- Three a year, for the tail of an unmanned aircraft's body.
- Job: an upright rib on the centreline that takes the rear landing struts' load from a thin tail floor to the rear bulkhead.
- Datum: y forward, z up.
- Bulkhead: rear face at y -76, 3 mm thick, with a slot 3.2 mm wide from z 290 to 320.
- Tail floor: 3 mm thick, top at z 193, with a slot 3.2 mm wide from y -170 to -140. It meets the bulkhead through a tab only 40 mm wide.
- Strut clamp under the floor at y -239. Its nut plate lies on the floor, 26 mm long in y and 3 mm thick, with screw ends 1 mm above it. The plate is slipped in from the side after the rib is in place.
- Load: 45 N upward at the strut clamp in a 3 g landing.
- Room: a fairing whose rear edge runs from y -318 at z 190 to y -138 at z 480.
- Oil and fuel may reach it.

Without this rib, 45 N acting 163 mm behind the bulkhead puts 7.3 N m into the floor's 40 x 3 mm tab. That is 122 MPa, more than plywood bears. A tall triangle turns the moment into a push and a pull: over a 139 mm root they are only about 53 N.

So I laser-cut a 3 mm plywood truss and varnish it. It has a 10 mm front post, a 10 mm lower chord and a sloping chord 12 to 13 mm wide, with 6 mm radii in the opening. One tab enters the bulkhead high up and one enters the floor. Both locate the rib for gluing.

A notch 32 mm long and 5 mm high clears the nut plate and lets it slip in sideways. The plate and the screw ends need 4 mm of that height. Between notch and opening stays a neck of 5 mm, which takes the 53 N pull at 3.5 MPa. A notch 9 mm high would leave a neck of only 1 mm, and the glued floor would have to act as the lower chord there. But behind the notch only a foot of 7 x 3 mm is glued, and the pull would put 2.5 MPa on it, about what plywood bears in shear between its plies.

The part in CadQuery (millimetres):

```python
"""Tail keel. Carries the rear struts' load up to the rear bulkhead. Drawn in y and z."""

import cadquery as cq

PLY = 3
BOX_REAR = -76
TAIL_FLOOR_Z = 190
BULKHEAD_TABS = ((225, 255), (290, 320), (410, 440))
REAR_APEX_Y = -239

floor = TAIL_FLOOR_Z + PLY
tab_low, tab_high = BULKHEAD_TABS[1]

plate = (
    cq.Workplane("XY")
    .polyline([
        (BOX_REAR, floor),
        (BOX_REAR, tab_low),
        (BOX_REAR + PLY, tab_low),
        (BOX_REAR + PLY, tab_high),
        (BOX_REAR, tab_high),
        (BOX_REAR, 332),
        (-92, 332),
        (-262, floor + 18),
        (-262, floor),
        (-170, floor),
        (-170, TAIL_FLOOR_Z),
        (-140, TAIL_FLOOR_Z),
        (-140, floor),
    ])
    .close()
    .extrude(PLY)
)

opening = (
    cq.Workplane("XY")
    .polyline([(-86, floor + 10), (-86, 322), (-250, floor + 10)])
    .close()
    .extrude(PLY)
    .edges("|Z")
    .fillet(6)
)

# the nut plate and its screw ends stand 4 high; the neck above carries the pull
notch = (
    cq.Workplane("XY")
    .center(REAR_APEX_Y, floor)
    .rect(32, 10)
    .extrude(PLY)
    .edges("|Z")
    .fillet(3)
)

result = plate.cut(opening).cut(notch)
```
